- Gives a reel's drag knob 12 clicks a turn, and is the face that the knob presses on.
- Datum: plate axis and the frame seat under it. The seat is a recess 32.2 mm across and 1.5 mm deep.
- Three M2.5 countersunk screws, on 7 mm radius at 120°, pass through it and the frame into the shaft's flange.
- A 5 mm draw bar slides through the middle.
- The knob carries a sprung 4 mm ball on 11 mm radius, pressed with about 6 N.
- A slippery washer, 28 mm inside and 32 mm outside, brings 465 N onto the plate. It must clear the frame round the recess.
- The knob's face turns 0.4 mm above the plate.
- Salt spray and rinsing. 400 a year.

A hard ball runs over this plate for years in salt water, so it is 316 stainless, laser cut from 2 mm sheet, countersunk, tumbled and passivated. At 2 mm it stands 0.5 mm out of its recess, which keeps the washer off the frame.

Twelve holes of 2.2 mm lie on the ball's circle. They are no smaller than the sheet's thickness, which suits the laser, and a 4 mm ball sinks about 0.3 mm into them: enough to feel, shallow enough to ride out.

The screws lie midway between two detents, at 15°. In line with a hole, a 5.6 mm countersink would leave a web of 0.1 mm; midway it leaves 0.7 mm. The heads are flush, because the knob passes 0.4 mm above. The middle hole is 5.5 mm, clear of the draw bar, which the shaft guides.

CAD program (FreeCAD, mm):

```python
"""Detent plate."""

import math

import FreeCAD as App
import Part
from FreeCAD import Vector

LOBE_R = 7
LOBE_ANGLE = 15
PLATE_D = 32
PLATE_T = 2
PLATE_BORE = 5.5
DETENTS = 12
DETENT_R = 11
DETENT_D = 2.2
CLEAR = {2.5: 2.9, 3: 3.4}
HEAD = 2.24


def polar(radius, angle):
    a = math.radians(angle)
    return Vector(radius * math.cos(a), radius * math.sin(a), 0)


LOBES = [polar(LOBE_R, LOBE_ANGLE + k * 120) for k in range(3)]

plate = Part.makeCylinder(PLATE_D / 2, PLATE_T)

holes = [Part.makeCylinder(PLATE_BORE / 2, PLATE_T)]
for k in range(DETENTS):
    holes.append(Part.makeCylinder(DETENT_D / 2, PLATE_T, polar(DETENT_R, k * 360 / DETENTS)))

# 90 degree countersinks, open at the top face
hole_r = CLEAR[2.5] / 2
head_r = 2.5 * HEAD / 2
sink = head_r - hole_r
for p in LOBES:
    holes.append(Part.makeCylinder(hole_r, PLATE_T, p))
    holes.append(Part.makeCone(hole_r, head_r, sink, p + Vector(0, 0, PLATE_T - sink)))

plate = plate.cut(holes)

result = plate
Part.show(result)
```
